- Side wall of a folding end section on a ground robot's casualty bed; 120 a year.
- Datum: outer face, hinge end, lower edge.
- It is welded between two 20 mm square steel posts, flush with its outer face, at 0 to 20 and 353 to 373 mm along. Both are open at the top, 428.8 mm up, and need covering.
- The steel floor's turned-down edge lies against its inner face, 4 to 29 mm up. It is to be welded there from the outside.
- A 6 mm locking staple drops into the hinge post, 10 mm from the outer face and 10 mm along. It pushes sideways with up to 880 N.
- A pad inside is tied on with 16 mm webbing, about 185 mm along and 216 mm up. Crews lash loads here too.
- Folded, the section passes a fixed wall 16 mm outside it.
- Rain and mud.

Everything around this wall is welded steel, so it is DC01 sheet, 1.2 mm thick, laser-cut and folded once. The web fills the 333 mm between the posts and stays flush with them, which keeps the full 16 mm to the fixed wall.

A 22 mm flange turns inward along the top. It runs on over both posts as a cap, and a 6.6 mm hole in it locates the staple. There 880 N bears on 6 x 1.2 mm of edge, or 122 MPa, which is worth a test.

Beside the fold, the cap runs out to the outer face and so covers both posts' bores. If it started behind the fold, 2.9 mm in, it would leave a slit of 1.4 x 17 mm into each post for rain and mud, as their walls are only 1.5 mm thick. A 1 mm notch frees each end of the cap from the fold. It lies over the post's wall and stops 0.5 mm short of the bore. A weld along the outer seam, dressed flush with the outer face, fills the notch and keeps water from creeping in.

Four slots of 24 x 4 mm, 18 mm up, let the floor's hidden edge be plug-welded from outside.

Twenty holes of 38 mm at 82 mm pitch take lashings. The tie loops round the 44 mm of sheet between two of them. The lowest row starts 33 mm up, just above the floor's edge.

CAD program (CadQuery, mm):

```python
"""Foot wing left."""

import math
import cadquery as cq

HULL_L = 1106
DECK_Z = 425
BED_L = 1860
WALL_TOP = 855
THIN_T = 1.2
HOLE_D, HOLE_PITCH = 38, 82
GATE_GAP = 4  # between the hull's end and the folding section
HINGE_Y = HULL_L / 2 + GATE_GAP
GATE_L = BED_L / 2 - HINGE_Y
GATE_H = WALL_TOP - DECK_Z
POST = 20
WING_FLANGE = 22
CAP_RELIEF = 1  # notch between the fold and the cap, over the post's 1.5 mm wall
FOOT_HOLES = (62, 50, 5)
PLUG_WELD_L, PLUG_WELD_W, PLUG_WELD_UP = 24, 4, 18  # slots through which a wing is welded to the floor
STAPLE_HOLE = 6.6

column, row, rows = FOOT_HOLES
back, web = 2 * THIN_T, GATE_L / 2 - POST  # the fold's inside radius is one thickness
columns = [-column - i * HOLE_PITCH for i in range(4)]


def on_fold(r):
    """Middle of the fold's arc of radius r."""
    d = r * math.sqrt(0.5)
    return (-back + d, GATE_H - back + d)


# upright sheet with the fold at its top
part = (
    cq.Workplane("XZ", origin=(0, -GATE_L / 2, 0))
    .moveTo(0, 0)
    .lineTo(0, GATE_H - back)
    .threePointArc(on_fold(back), (-back, GATE_H))
    .lineTo(-back, GATE_H - THIN_T)
    .threePointArc(on_fold(back - THIN_T), (-THIN_T, GATE_H - back))
    .lineTo(-THIN_T, 0)
    .close()
    .extrude(web, both=True)
)

# over the posts the flange runs out to the outer face, to cover their bores
side = [
    (-back, web),
    (-back - 0.5, web),
    (-back - 0.5, web + CAP_RELIEF),
    (0, web + CAP_RELIEF),
    (0, GATE_L / 2),
    (-WING_FLANGE, GATE_L / 2),
]
flange = (
    cq.Workplane("XY", origin=(0, -GATE_L / 2, GATE_H))
    .polyline(side + [(x, -y) for x, y in reversed(side)])
    .close()
    .extrude(-THIN_T)
)
part = part.union(flange)

holes = (
    cq.Workplane("YZ")
    .pushPoints([(y, GATE_H - row - j * HOLE_PITCH) for y in columns for j in range(rows)])
    .circle(HOLE_D / 2)
    .extrude(5, both=True)
)
staple_hole = (
    cq.Workplane("XY", origin=(-POST / 2, -POST / 2, GATE_H))
    .circle(STAPLE_HOLE / 2)
    .extrude(5, both=True)
)
plug_welds = (
    cq.Workplane("YZ")
    .pushPoints([(y, PLUG_WELD_UP) for y in columns])
    .slot2D(PLUG_WELD_L, PLUG_WELD_W)
    .extrude(-THIN_T)
)

result = part.cut(holes).cut(staple_hole).cut(plug_welds)
```
